In a palletizing robot's cabinet this floor carries the arm's column and the controller, and ties three parallel 80 mm wide steel frame rails, whose centrelines lie at y = 0 and ±280 mm from the column's axis. The column's 25 mm thick foot is held by eight M12 x 45 screws at x ±160, y ±70 and x ±70, y ±160; the controller's four M6 x 12 screws, through 3 mm feet, stand at x 270 and 610, y ±135; and sensor cables in 70 mm grommets go down at x 470, y ±190. The arm tilts the column with up to 1,147 Nm in any direction, the room runs from x −200 to 680 and y ±314, the station must not tip even where it isn't anchored to the floor, and 300 are built a year.

Stiffness, thread depth and weight low down all call for thick plate: S235, 25 mm, cut by laser and welded to the rails.

The M12 screws reach 20 mm into it, 1.7 diameters. All eight lie between the rails, so these threads go right through. The controller's M6 threads are blind, 14 mm deep.

If half the tilting moment goes to each side, 574 Nm bends a strip about 380 mm wide: 574,000 / (380 x 25² / 6) = 14 MPa. Strength is thus ample, and the thickness serves stiffness and ballast, at about 100 kg.

The plate is 870 x 600 mm, from x −195 to 675. Its long edges end on top of the outer rails, where a fillet weld can be laid. The two 70 mm cable holes also fall between rails. Corners have a 20 mm radius.

The part in build123d (millimetres):

```python
"""Deck. The cabinet's floor, two thread diameters thick for the column's bolts; it ties the three rails together.
The origin is the middle of its underside, which lies at x = 240 from the column's axis."""

from build123d import *

DECK_X, DECK, DECK_HOLE, DECK_HOLE_X, DECK_HOLE_Y = 240, (870, 600, 25), 70, 470, 190
COLUMN_BOLTS = (320, 140)
CONTROLLER_X = 440
CONTROLLER_SCREWS = (340, 270)
PITCH = {3: 0.5, 4: 0.7, 5: 0.8, 6: 1, 8: 1.25, 10: 1.5, 12: 1.75}
CUT = Mode.SUBTRACT
SIDES = (-1, 1)


def corners(length, width, z=0):
    return [Pos(a * length / 2, b * width / 2, z) for a in SIDES for b in SIDES]


def within(frames, places):
    return [f * p for f in frames for p in places]


COLUMN_SCREWS = corners(*COLUMN_BOLTS) + corners(*COLUMN_BOLTS[::-1])


def rod(d, z0, z1, places=(Location(),), mode=Mode.ADD):
    with Locations(*[p * Pos(0, 0, (z0 + z1) / 2) for p in places]):
        Cylinder(d / 2, abs(z1 - z0), mode=mode)


def slab(length, width, z0, z1, radius=0, at=Location(), mode=Mode.ADD):
    with BuildSketch(Plane(at).offset(z0)) as sketch:
        if radius:
            RectangleRounded(length, width, radius)
        else:
            Rectangle(length, width)
    extrude(sketch.sketch, z1 - z0, mode=mode)


def holes(d, depth, places=(Location(),)):
    """Plain holes that go in against each place's z."""
    rod(d, -depth, 0, places, CUT)


def drilled_depth(d, depth):
    """How deep the tap drill goes for a blind thread."""
    return depth + 2 * PITCH[d]


def tapped(d, depth, places):
    """Blind threads at their major diameter, with the tap drill's run-out below."""
    holes(d, depth, places)
    holes(d - PITCH[d], drilled_depth(d, depth), places)


DECK_THREADS = within([Pos(CONTROLLER_X - DECK_X, 0)], corners(*CONTROLLER_SCREWS, DECK[2]))
DECK_COLUMN_THREADS = within([Pos(-DECK_X, 0, DECK[2])], COLUMN_SCREWS)

with BuildPart() as deck:
    slab(*DECK[:2], 0, DECK[2], 20)
    rod(DECK_HOLE, 0, DECK[2], [Pos(DECK_HOLE_X - DECK_X, s * DECK_HOLE_Y) for s in SIDES], CUT)
    tapped(6, 14, DECK_THREADS)
    holes(12, DECK[2], DECK_COLUMN_THREADS)

result = deck.part
```
